A robot drives over wood pellets on brush rollers. This is the roller's body: it holds the bristles and keeps dust from the motor inside. Lengths are from either end face; the faces are 255 mm apart.

- A plug enters each end: 113.75 mm across for 13.5 mm, then tapering to 100.75 mm at 15.5 mm and straight down to 23 or 24 mm, with an O-ring 97 x 2 at 18.5 to 21 mm.
- Each plug has three M6 radial threads at 9.5 mm, 120° apart, and a 4 mm pin at 6 mm, 9° round from a thread (seen from outside, clockwise at one end and anticlockwise at the other), reaching to 58.7 mm radius.
- Parts up to 95 mm across sit inside.
- Bought bristle tufts are 7 mm thick, stand 31 mm proud and need 10.5 mm of hold. Tips stay within 200 mm diameter.
- 11 N·m peak torque; up to 200 N on one end.
- Low mass; 900 a year.

Tufts need 10.5 mm of depth and nothing may leak through, so the wall has to be thick. A 130 x 15 mm PP tube gives 2.4 mm under the drill's point. It weighs about 1.2 kg before drilling; aluminium of that size would weigh 3.7 kg.

Both ends are turned. A 114 mm mouth takes the screws and a narrower 101 mm seat the O-ring, so the ring never passes over a screw hole. A slope between them leads it in. A notch at each end finds the plug's pin and lines the holes up. Screw heads are sunk 1 mm below the surface.

There are 96 tuft holes in six rows, drilled on an indexing jig. The middle of each row is turned 40° from its ends. The mouth's wall is only 8 mm, too thin for a tuft, so the outermost holes sit 18 mm in and splay outward by 22° to brush the ends too.

CAD program (FreeCAD, mm):

```python
"""Roller shell."""

import math

import FreeCAD as App
import Part
from FreeCAD import Vector

SHELL_D = 130
SHELL_WALL = 15
SHELL_L = 255
SHELL_SEAT_D = 101
SHELL_SEAT_L = 24
SHELL_SCREW_IN = 9.5
SHELL_SCREW_SUNK = 1
MOUTH_D, MOUTH_L = 114, 14                       # the screw holes lie in a wider mouth, so they pass clear over the O-ring
MOUTH_TAPER, SEAL_LEAD = 2, 1.5                  # the mouth's floor slopes like the end tufts, then leads the O-ring in
PIN_ANGLE = 9
NOTCH_W, NOTCH_L, NOTCH_R = 4.4, 8.5, 57.7
TUFT_D = 7
TUFT_ROWS = 6
TUFT_ROOT = 10.5                                 # 1.5 diameters; its anchor lies in the hole's wall, and nothing enters the floor
TUFT_ROW = ((8.5, 40, 0), (26, 40, 0), (43.5, 40, 0), (55, 27, 0), (66, 13, 0),      # half a row: from the middle, lead angle, splay
            (77.5, 0, 7), (93.5, 0, 15), (109.5, 0, 22))
C = 0.5
R = 1.5
X, Y, Z = Vector(1, 0, 0), Vector(0, 1, 0), Vector(0, 0, 1)


def outline(points, middle=None):
    """A face through points, closed by a line, or by an arc through middle."""
    if middle is None:
        return Part.Face(Part.makePolygon(points + points[:1]))
    arc = Part.Arc(points[-1], middle, points[0]).toShape()
    return Part.Face(Part.Wire(Part.makePolygon(points).Edges + [arc]))


def turn(corners, middle=None):
    """Revolves the section through corners (radius, z) about z."""
    points = [Vector(r, 0, z) for r, z in corners]
    if middle is not None:
        middle = Vector(middle[0], 0, middle[1])
    return outline(points, middle).revolve(Vector(0, 0, 0), Z, 360)


def radial(diameter, z, angle, tilt=90):
    """A place on a cylinder, with its z pointing outward."""
    return (App.Placement(Vector(0, 0, 0), App.Rotation(Z, angle))
            * App.Placement(Vector(diameter / 2, 0, z), App.Rotation(Y, tilt)))


def drilled(places, d, depth, above=0):
    """Blind holes that end in the drill's point."""
    drill = turn([(0, -depth - 0.3 * d), (d / 2, -depth), (d / 2, above), (0, above)])
    return [drill.transformed(place.toMatrix()) for place in places]


def countersunk(places, d, head_d, depth):
    sink = turn([(0, -depth), (d / 2, -depth), (d / 2, (d - head_d) / 2), (head_d / 2, 0), (head_d / 2, 1), (0, 1)])
    return [sink.transformed(place.toMatrix()) for place in places]


SHELL_SCREWS = [radial(SHELL_D, z, angle) for z in (SHELL_SCREW_IN, SHELL_L - SHELL_SCREW_IN) for angle in (0, 120, 240)]
TUFTS = [radial(SHELL_D, SHELL_L / 2 + side * off, 30 + 360 * row / TUFT_ROWS + lead, 90 - side * splay)
         for row in range(TUFT_ROWS) for off, lead, splay in TUFT_ROW for side in (-1, 1)]

outer, seat, floor = SHELL_D / 2, SHELL_SEAT_D / 2, MOUTH_L + MOUTH_TAPER
end = [(outer - SHELL_WALL, SHELL_SEAT_L + 1), (seat, SHELL_SEAT_L), (seat, floor + SEAL_LEAD), (seat + SEAL_LEAD / 2, floor),
       (MOUTH_D / 2, MOUTH_L), (MOUTH_D / 2, C), (MOUTH_D / 2 + C, 0)]
corners = ([(outer - R, SHELL_L)] + [(r, SHELL_L - z) for r, z in reversed(end)]
           + end + [(outer - C, 0), (outer, C), (outer, SHELL_L - R)])
bend = R * math.sqrt(0.5)
shell = turn(corners, (outer - R + bend, SHELL_L - R + bend))

# the notches are open towards the mouth
half = NOTCH_W / 2
notch = outline([Vector(NOTCH_R, half, 0), Vector(NOTCH_R - 5, half, 0), Vector(NOTCH_R - 5, -half, 0), Vector(NOTCH_R, -half, 0)],
                Vector(NOTCH_R + half, 0, 0)).extrude(Vector(0, 0, NOTCH_L))
notch = notch.rotated(Vector(0, 0, 0), Z, PIN_ANGLE)
shell = shell.cut([notch, notch.translated(Vector(0, 0, SHELL_L - NOTCH_L))])

shell = shell.cut(countersunk(SHELL_SCREWS, 6.6, 13.44 + 2 * SHELL_SCREW_SUNK, SHELL_WALL))
shell = shell.cut(drilled(TUFTS, TUFT_D, TUFT_ROOT, above=3))

result = shell
Part.show(result)
```
